The legs of a straddle stacker slide in and out to suit the pallet. A pin, pulled and dropped in by a gloved hand, sets each leg's position before it is clamped.

Measured down from the clamp plate's upper face:
- clamp plate to 25 mm, with a 16.5 mm hole;
- pad to 33 mm, with a 17 mm hole;
- the leg's square-cut tube from 33 to 93 mm, walls 10 mm, with 16.5 mm holes through both;
- a solid floor at 93 mm.

The pin must engage both walls of the tube and stay in by its own weight. A scrubbing wheel can push the leg sideways with 2.8 kN. Above the plate there is room 90 mm across and 120 high for the pin in place, and free height to pull it out. A split ring of 3 mm wire, 32 mm outside, is carried on the pin. Wet floors are possible. 800 a year.

A plain turned pin does this job. C45 bar is hard enough not to bruise in the holes, and zinc plating protects a piece that is handled too often for paint.

The shank is 16 mm, with 0.5 mm of play in the plate and tube so that it drops in freely. At 2.8 kN a single section shears at 14 MPa. Bending counts for more, as the pad's wider hole gives no support: from the middle of the plate to the middle of the tube's upper wall is 25.5 mm, which makes at most 71 N m and 178 MPa, against a yield point of about 300 MPa for C45. It reaches 88 mm down, halfway into the tube's lower wall and 5 mm clear of the floor, so the shoulder always seats on the plate. A 2 mm taper at the tip finds the next hole.

Above the plate the pin becomes a grip, 32 mm thick and 86 long, under a 48 mm head that a glove can pull on. This also brings the pin to about 0.9 kg, which keeps it down. A groove 8 mm wide and 26 in diameter carries the split ring.

The part in CadQuery (millimetres):

```python
"""Leg pin."""

import cadquery as cq

ARM_H = 60
ARM_WALL = 10
CLAMP_T = 25
PAD_T = 8
LEG_PIN_GROOVE, LEG_PIN_HEAD = (62, 70), (90, 103)
LEG_PIN_L = CLAMP_T + PAD_T + ARM_H - ARM_WALL / 2  # it ends in the arm's lower wall


def revolved(*corners):
    """A section of (radius, z) corners, revolved about Z."""
    return cq.Workplane("XZ").polyline(corners).close().revolve(360, (0, 0), (0, 1))


(low, high), (head, top) = LEG_PIN_GROOVE, LEG_PIN_HEAD
result = revolved((0, -LEG_PIN_L), (6, -LEG_PIN_L), (8, 2 - LEG_PIN_L), (8, 0), (16, 0), (16, low), (13, low), (13, high), (16, high), (16, head - 4), (24, head), (24, top - 2), (22, top), (0, top))
```
